The outer end of a 15 mm drive shaft needs its bearing, a 6002 of 32 × 9, held in a 6 mm steel frame wall, against a chain pull of 1.05 kN at 100 rpm. The wall's hole is 68.2 across so that the shaft's 65 mm sprocket can pass, with four M5 threads around it on an 80 circle; measured outward from the wall's inner face, the bearing starts at 0.5 and the shaft ends at 10.5. The bearing's inner ring is pressed on the shaft, the whole unit goes in from the outside of the wall, and 600 are needed a year for indoor use.

The housing has to fill a hole much larger than its bearing. A 68 mm pilot, 5.5 long, centres it in the wall. A flange 92 across and 6 thick takes four M5 screws from outside.

It is turned from 6061-T6 bar. The load allows aluminium: 1,050 N on a seat of 32 × 9 is under 4 MPa. Pilot and seat are cut in one chucking, so they run true to each other. The pilot has 0.2 of play in the wall's hole, so the shaft can sit up to 0.1 off the hole's centre, which a roller chain allows.

The seat is 9 deep and 0.012 over size. The inner ring is the pressed one, so the outer ring may slide in during assembly. Behind the seat the bore narrows to 28, which leaves a 2 mm shoulder against the outer ring and room for the shaft's end.

The part in build123d (millimetres):

```python
"""Shaft housing. z points outward, and z = 0 is the pilot's inner end, 0.5 outward from the wall's inner face."""

import math
from build123d import *

PLATE = 6
FORK_X = 218
FORK_HALF = 82
FLOAT_WASHER_T = 0.8
SHOULDER_L = 10
CARRIAGE_T, BAR_T, PAD_T = 9, 9.5, 11.6  # ground from plate of 10, 10 and 12
SHIM_PACK_T = 2.5
BLOCK_H = 16
CARRIAGE_X = FORK_X + FORK_HALF + (SHOULDER_L + FLOAT_WASHER_T - CARRIAGE_T) / 2
BAR_X = CARRIAGE_X + CARRIAGE_T + BLOCK_H
RACK_X = BAR_X + BAR_T
WALL_X = RACK_X + BLOCK_H + PAD_T + SHIM_PACK_T
PRONG_X = WALL_X + PLATE
HOUSING_X = WALL_X + 0.5
HOUSING_D = 68
HOUSING_FLANGE_D = 92
HOUSING_PCD = 80
SHORT_HOUSING = 11.5
CLEAR = {3: 3.4, 4: 4.5, 5: 5.5, 6: 6.6, 8: 9}
LEAD_IN = 0.5
SLIP_FIT = 0.012


def area(a0, a1, b0, b1, r=0, mode=Mode.ADD):
    """A rectangle of the open sketch, from edge to edge."""
    with Locations(((a0 + a1) / 2, (b0 + b1) / 2)):
        if r:
            RectangleRounded(abs(a1 - a0), abs(b1 - b0), r, mode=mode)
        else:
            Rectangle(abs(a1 - a0), abs(b1 - b0), mode=mode)


def window(a0, a1, b0, b1, r=0):
    area(a0, a1, b0, b1, r, Mode.SUBTRACT)


def outline(points, mode=Mode.ADD):
    """A polygon of the open sketch, whichever way round its corners are listed."""
    turn = sum(a[0] * b[1] - a[1] * b[0] for a, b in zip(points, points[1:] + points[:1]))
    Polygon(*(points if turn > 0 else points[::-1]), align=None, mode=mode)


def bolt_circle(d, count, start=45, centre=(0, 0)):
    angles = [math.radians(start + 360 * k / count) for k in range(count)]
    return [(centre[0] + d / 2 * math.cos(a), centre[1] + d / 2 * math.sin(a)) for a in angles]


def along(point, way, x_way=None):
    """The place at a point whose z axis points this way; on a level axis, x points up."""
    x_way = x_way or ((1, 0, 0) if abs(way[2]) > 0.9 else (0, 0, 1))
    return Plane(origin=point, x_dir=x_way, z_dir=way).location


def boss(points, way, d, length, mode=Mode.ADD):
    with Locations(*[along(p, way) for p in points]):
        Cylinder(d / 2, length, align=(Align.CENTER, Align.CENTER, Align.MIN), mode=mode)


def drill(points, way, d, depth):
    boss(points, way, d, depth, Mode.SUBTRACT)


def steps(start, *lengths, lead=LEAD_IN):
    """A turned contour as (radius, z), from (diameter, z at its end) pairs, with a lead-in at both ends; a bore's lead is negative."""
    points, z = [], start
    for d, end in lengths:
        points += [(d / 2, z), (d / 2, end)]
        z = end
    (r0, z0), (r1, z1) = points[0], points[-1]
    return [(r0 - lead, z0), (r0, z0 + abs(lead)), *points[1:-1], (r1, z1 - abs(lead)), (r1 - lead, z1)]


def bores(start, *lengths):
    return steps(start, *lengths, lead=-LEAD_IN)


def turn(outer, inner=None, grooves=()):
    """Revolves the contours about z in the open part, and sinks the grooves (diameter, z, width)."""
    with BuildSketch(Plane.XZ, mode=Mode.PRIVATE) as half:
        outline(outer + (inner or [(0, outer[0][1]), (0, outer[-1][1])])[::-1])
        for d, z, width in grooves:
            window(d / 2, d / 2 + 5, z, z + width)
    revolve(half.sketch, Axis.Z)


Z = (0, 0, 1)
FLANGE_Z = PRONG_X - HOUSING_X
SHAFT_HOUSING = steps(0, (HOUSING_D, FLANGE_Z), (HOUSING_FLANGE_D, SHORT_HOUSING)), bores(0, (32 + SLIP_FIT, 9), (28, SHORT_HOUSING))

with BuildPart() as p:
    turn(*SHAFT_HOUSING)
    drill([(x, y, 0) for x, y in bolt_circle(HOUSING_PCD, 4)], Z, CLEAR[5], SHORT_HOUSING)

result = p.part
```
